- Visible shell of a floor lamp's base. It hides an iron weight and is clamped between that weight and the lamp's stem.
- Datum: centre of the underside.
- Weight: 284 x 141 mm at its foot, corners R13, sides leaning in 2°, top edges R9, flat top at 32 mm. Below it a 285 x 142 mm plate, 3.4 mm thick, lies flush with the underside.
- Stem: an M16 threaded nipple on a vertical axis 82.5 mm from centre, along the length. It brings 26 N·m of bending.
- On top lies a 266 x 148 mm brass plate, which should seem to float.
- A screw-in M10x1 grommet for the mains lead enters the end nearer the stem, 10.5 mm up.
- Room: 350 x 180 mm, 45 mm high.
- Indoors, antique brass look, polished by hand.
- 400 a year, with no budget for metal dies.

A deep shell with no die money points to sand casting, in brass CC754S for the finish. The hollow, all but two pads in its ceiling, is cast to size with 2° of draft. The outside is milled all over, which gives the polisher a clean surface.

The hollow is 288 x 145 mm, about 2 mm clear of the weight all round. Its ceiling is at 33.5 mm, but two 50 mm pads come down to 32 mm. They are cast 2 mm lower and milled to that height from the underside, so the weight touches only there and a rough ceiling can't rock it. One pad surrounds the stem hole, where the metal is 6.2 mm thick and takes the clamping. The other lies as far beyond centre and keeps the weight level.

Outside, a 305 x 160 mm plinth carries a 297 x 152 mm tier with its two short ends rounded R16. Walls stay about 4 mm or more. A 260 x 142 mm land rises 0.7 mm and ends 3 mm inside the top plate's edge, which leaves a shadow line.

The model, in FreeCAD:

```python
"""Base cover."""

import math

import FreeCAD as App
import Part
from FreeCAD import Vector

BASE_L, BASE_W, PLINTH_H = 305, 160, 19
TIER_L, TIER_W, TIER_TOP, TIER_R = 297, 152, 37.5, 16
LAND_L, LAND_W, COVER_H = 260, 142, 38.2  # the land leaves a shadow line under the top plate
STEM_X = BASE_L / 2 - 70
PLINTH_CORNER = 1
ROOM_L, ROOM_W, ROOM_H, ROOM_CORNER, ROOM_R = 288, 145, 33.5, 14, 10  # hollow of the cover
DRAFT = 2
PAD_D, PAD_Z = 50, 32  # the cover's seats on the weight
LEAD_Z = 10.5
LAMP_THREAD = (10, 1)  # M10x1, tapped for the grommet; drawn plain
STEM_HOLE = 16.5


def centred_box(length, width, height):
    return Part.makeBox(length, width, height, Vector(-length / 2, -width / 2, 0))


def edges_at(shape, z):
    return [e for e in shape.Edges if all(abs(v.Z - z) < 1e-5 for v in e.Vertexes)]


def round_rect(length, width, corner, z):
    x, y = length / 2 - corner, width / 2 - corner
    centres = [Vector(x, y, z), Vector(-x, y, z), Vector(-x, -y, z), Vector(x, -y, z)]
    arcs = [
        Part.makeCircle(corner, c, Vector(0, 0, 1), 90 * i, 90 * (i + 1))
        for i, c in enumerate(centres)
    ]
    edges = []
    for i, arc in enumerate(arcs):
        following = arcs[(i + 1) % 4]
        start = arc.valueAt(arc.LastParameter)
        end = following.valueAt(following.FirstParameter)
        edges += [arc, Part.makeLine(start, end)]
    return Part.Wire(edges)


def cast_block(length, width, height, corner, edge):
    """A drafted block with round corners and a round top edge."""
    inset = height * math.tan(math.radians(DRAFT))
    bottom = round_rect(length, width, corner, 0)
    top = round_rect(length - 2 * inset, width - 2 * inset, corner - inset, height)
    block = Part.makeLoft([bottom, top], True, True)
    return block.makeFillet(edge, edges_at(block, height))


def cover_room():
    room = cast_block(ROOM_L, ROOM_W, ROOM_H, ROOM_CORNER, ROOM_R)
    pad_h = ROOM_H - PAD_Z
    for x in (-STEM_X, STEM_X):
        pad = Part.makeCone(PAD_D / 2, PAD_D / 2 + pad_h, pad_h, Vector(x, 0, PAD_Z))
        room = room.cut(pad)
    return room


plinth = centred_box(BASE_L, BASE_W, PLINTH_H)
plinth = plinth.makeFillet(
    PLINTH_CORNER,
    [e for e in plinth.Edges if abs(e.Vertexes[0].Z - e.Vertexes[1].Z) > 1],
)
land = centred_box(LAND_L, LAND_W, COVER_H)
stem_hole = Part.makeCylinder(STEM_HOLE / 2, COVER_H, Vector(STEM_X, 0, 0))
lead_hole = Part.makeCylinder(
    LAMP_THREAD[0] / 2,
    BASE_L / 2 - (ROOM_L / 2 - 2),
    Vector(ROOM_L / 2 - 2, 0, LEAD_Z),
    Vector(1, 0, 0),
)

tier = centred_box(TIER_L, TIER_W, TIER_TOP)
tier = tier.makeFillet(
    TIER_R,
    [e for e in edges_at(tier, TIER_TOP) if abs(e.Vertexes[0].Y - e.Vertexes[1].Y) > 1],
)

cover = tier.fuse(plinth).fuse(land).removeSplitter()
cover = cover.cut(cover_room()).cut(stem_hole).cut(lead_hole).removeSplitter()

result = cover
Part.show(result)
```
